A servo motor's power socket must stand above the housing, with room beneath for its leads. The datum is the socket's axis on the housing's flat top; x runs across the motor, y toward the shaft end.

- Housing: aluminium, left bare under this part, flat for 50 mm across. M4 threads at (11, 0), (-11, 0) and (7, 10); the last also holds an earth lug. A 4 mm pin at (0, 9.5) stands 2.2 mm proud.
- Gasket below: 40 mm square, 1 mm thick, window 32 x 30.4 mm, to be squeezed to 0.8 mm.
- Leads rise at (0, -7) through a grommet for a 12 mm hole in a 3 mm wall; its lip is 2 mm high.
- Socket: flange 38 mm square, M3 screws on a 30 mm square, tail 22 mm wide. Tail and solder cups hang 8.5 mm below the flange, which sits on a 0.8 mm gasket.
- Socket seat at most 35 mm above the housing.
- It must be earthed to the housing and keep out coolant.
- 20,000 a year.

The leads need a sealed room with a flat rim on top, so the part is an open cup. A380 die casting forms its walls, floor and screw bosses together; only the rim is faced, and the holes are drilled and tapped.

The cup is 41 mm square at the rim with walls 4 mm thick there, which carries the edge of the 38 mm socket flange. It is 23.4 mm high. That leaves 10.7 mm between the grommet's lip and the solder cups for the leads to bend.

Three pads, 8 mm wide and 0.8 mm high, surround the M4 holes under the floor. They stand on bare housing inside the gasket's window, so they carry the earth and stop the gasket at 0.8 mm. A fourth hole clears the pin.

The M3 threads are blind, in corner bosses, so water cannot follow a screw into the cup.

The model, in FreeCAD:

```python
"""Pedestal. The origin lies on the socket's axis at the floor's underside, 0.8 mm above the housing's flat top; z is up."""

import math
import FreeCAD as App
import Part
from FreeCAD import Vector

CAST_R = 0.6
LEAD_HOLE_Z = 126
GASKET_FITTED = 0.8
PEDESTAL_Z, PEDESTAL_W, PEDESTAL_H = 119, 41, 23.4
PEDESTAL_WALL, PEDESTAL_FLOOR, PEDESTAL_BOSS_D, PEDESTAL_PAD_D, PEDESTAL_PITCH = 4, 3, 6.6, 8, 22
GROMMET_HOLE_D = 12
SOCKET_PITCH = 30
SOCKET_THREAD = 4.4
EARTH_AT = (7, 109)
LAM_T = 0.5
CORE_Z = 32
PACK = 10
PINNED_PACK = 15
PIN_Z = CORE_Z + (PINNED_PACK + 0.5) * PACK * LAM_T
TAP_DRILL = {3: 2.5, 4: 3.3, 5: 4.2, 6: 5}
PITCH = {3: 0.5, 4: 0.7, 5: 0.8, 6: 1}
CLEARANCE = {3: 3.4, 4: 4.5, 5: 5.5}
UP = Vector(0, 0, 1)


def slope(degrees):
    return math.tan(math.radians(degrees))


def corners(across, along):
    return [(i * across / 2, j * along / 2) for i, j in ((1, 1), (-1, 1), (-1, -1), (1, -1))]


def rounded_square(width, radius, z):
    straight = width - 2 * radius
    arcs = [
        Part.makeCircle(radius, Vector(x, y, z), UP, 90 * i, 90 * i + 90)
        for i, (x, y) in enumerate(corners(straight, straight))
    ]
    edges = []
    for arc, following in zip(arcs, arcs[1:] + arcs[:1]):
        start = arc.valueAt(arc.LastParameter)
        end = following.valueAt(following.FirstParameter)
        edges += [arc, Part.makeLine(start, end)]
    return Part.Wire(edges)


def drafted(width, radius, top, length, degrees):
    """A rounded square extruded down from its top with draft, in true planes and cones."""
    inset = length * slope(degrees)
    return Part.makeLoft([
        rounded_square(width - 2 * inset, radius - inset, top - length),
        rounded_square(width, radius, top),
    ], True, True)


def inside_corners(part):
    """The edges where two faces meet in a hollow corner."""
    hollow = []
    for edge in part.Edges:
        foot = min((v.Point for v in edge.Vertexes), key=lambda p: p.z)
        inside = max(abs(foot.x), abs(foot.y)) < PEDESTAL_W / 2 - PEDESTAL_WALL
        if inside and min(abs(foot.z), abs(foot.z - PEDESTAL_FLOOR)) < 1e-4:
            hollow.append(edge)
    return hollow


def about(middle, size):
    return middle - size / 2, middle + size / 2


def drilled_depth(size, thread):
    return thread + 2 * PITCH[size]


def tapped_hole(size, thread):
    """A blind tapped hole, from z = 0 down, with its drill point."""
    core, depth = TAP_DRILL[size] / 2, drilled_depth(size, thread)
    point = core * slope(31)
    hole = Part.makeCylinder(size / 2, thread, Vector(0, 0, -thread))
    return hole.multiFuse([
        Part.makeCylinder(core, depth, Vector(0, 0, -depth)),
        Part.makeCone(0, core, point, Vector(0, 0, -depth - point)),
    ]).removeSplitter()


SOCKET_SCREWS = corners(SOCKET_PITCH, SOCKET_PITCH)
PEDESTAL_SCREWS = [*[(x, PEDESTAL_Z) for x in about(0, PEDESTAL_PITCH)], EARTH_AT]  # x, and the distance behind the face of the motor's front flange; the last holds the earth lug
PEDESTAL_STOCK = 1
PEDESTAL_TOP = PEDESTAL_H + PEDESTAL_STOCK
PEDESTAL_PADS = [(x, PEDESTAL_Z - depth) for x, depth in PEDESTAL_SCREWS]
PEDESTAL_HOLES = [*PEDESTAL_PADS, (0, PEDESTAL_Z - PIN_Z)]  # the stator's pin stands up into the last


def pedestal_casting():
    """A cup. Its pads stand on the bare housing: they earth it, and set the gasket's squeeze."""
    deep = PEDESTAL_TOP - PEDESTAL_FLOOR
    casting = drafted(PEDESTAL_W, 2.5, PEDESTAL_TOP, PEDESTAL_TOP, 1.1)
    casting = casting.cut(drafted(PEDESTAL_W - 2 * PEDESTAL_WALL, 2, PEDESTAL_TOP, deep, 2.2))

    # Turned about the socket's axis, each boss keeps its seam inside the wall
    boss = Part.makeCone(
        PEDESTAL_BOSS_D / 2 + deep * slope(2.2), PEDESTAL_BOSS_D / 2, deep,
        Vector(*SOCKET_SCREWS[0], PEDESTAL_FLOOR),
    )
    bosses = [boss.rotated(Vector(0, 0, 0), UP, 90 * i) for i in range(4)]
    pads = [
        Part.makeCone(
            PEDESTAL_PAD_D / 2 - GASKET_FITTED * slope(10), PEDESTAL_PAD_D / 2, GASKET_FITTED,
            Vector(x, y, -GASKET_FITTED),
        )
        for x, y in PEDESTAL_PADS
    ]
    casting = casting.multiFuse(bosses + pads).removeSplitter()
    casting = casting.makeFillet(CAST_R, inside_corners(casting))

    lead_hole = Part.makeCone(
        GROMMET_HOLE_D / 2, GROMMET_HOLE_D / 2 + 0.3, PEDESTAL_FLOOR,
        Vector(0, PEDESTAL_Z - LEAD_HOLE_Z, 0),
    )
    return casting.cut(lead_hole)


pedestal = pedestal_casting()
stock = Part.makeBox(
    2 * PEDESTAL_W, 2 * PEDESTAL_W, 2 * PEDESTAL_STOCK,
    Vector(-PEDESTAL_W, -PEDESTAL_W, PEDESTAL_H),
)
pedestal = pedestal.cut(stock)
for x, y in PEDESTAL_HOLES:
    pedestal = pedestal.cut(Part.makeCylinder(CLEARANCE[4] / 2, PEDESTAL_H, Vector(x, y, -2 * GASKET_FITTED)))
for x, y in SOCKET_SCREWS:
    pedestal = pedestal.cut(tapped_hole(3, SOCKET_THREAD).translated(Vector(x, y, PEDESTAL_H)))

result = pedestal.removeSplitter()
Part.show(result)
```
